In the overload clutch of a 3-tonne hand chain hoist, disc springs press with 1.8 kN on a friction ring of 31 to 64 mm diameter, and this part goes between them to spread the force and to carry half of the 27 N m slipping torque into the clutch hub. It has to slide along the hub's M25 thread as the friction rings wear by 0.7 mm, and takes its torque from a 5 mm wide keyway whose floor lies 10 mm from the axis; the first spring bears on it with its 50 mm outer edge, and the hand wheel's cup leaves 78 mm of diameter. The clutch runs dry behind a cover that doesn't seal out damp, and 3,000 hoists are built a year.

A flat ring with one inward tongue does both jobs, so it can be laser-cut from 4 mm C45 sheet.

It is 64 mm across and so backs the friction ring to its edge. The spring presses at a radius of 25 mm, and the friction ring's mean radius is 23.8 mm. The two forces almost face each other and hardly bend the plate, so 3.7 mm of finished thickness is enough.

The 25.7 mm bore clears the thread. The tongue is 4.3 mm wide in the 5 mm keyway and stops 0.4 mm above its floor. With that play the laser-cut edges can stay as they are, and the ring still slides as the clutch wears. Half the torque puts 13.5 N m / 11.5 mm = 1,170 N on the tongue, or 74 MPa in shear across 4.3 x 3.7 mm.

The ring is hardened to 38 HRC, since the tongue bears on a small area. Both faces are ground afterwards, because a warped ring would grip unevenly and shift the slipping torque.

The part in FreeCAD (millimetres):

```python
"""Pressure ring."""

import math

import FreeCAD as App
import Part
from FreeCAD import Vector

ROUGH_PLAY = 0.7
FRICTION_RING = (31, 64, 2.5)  # bore, outside, thickness
PRESSURE_T = 3.7
CLUTCH_THREAD = 25
KEYWAY_W = 5
KEYWAY_FLOOR = 10


def keyed_ring(outside, play):
    """Outline of a ring whose tongue runs in the clutch hub's keyway."""
    bore_r = CLUTCH_THREAD / 2 + play / 2
    half_w = (KEYWAY_W - play) / 2
    tip_x = KEYWAY_FLOOR + 0.4
    root_x = math.sqrt(bore_r**2 - half_w**2)

    root_top = Vector(root_x, half_w, 0)
    root_bottom = Vector(root_x, -half_w, 0)
    tip_top = Vector(tip_x, half_w, 0)
    tip_bottom = Vector(tip_x, -half_w, 0)

    rim = Part.Wire([Part.makeCircle(outside / 2)])
    bore = Part.Wire([
        Part.Arc(root_top, Vector(-bore_r, 0, 0), root_bottom).toShape(),
        Part.LineSegment(root_bottom, tip_bottom).toShape(),
        Part.LineSegment(tip_bottom, tip_top).toShape(),
        Part.LineSegment(tip_top, root_top).toShape(),
    ])
    return Part.Face(rim).cut(Part.Face(bore)).Faces[0]


pressure_ring = keyed_ring(FRICTION_RING[1], ROUGH_PLAY).extrude(Vector(0, 0, PRESSURE_T))

result = pressure_ring
Part.show(result)
```
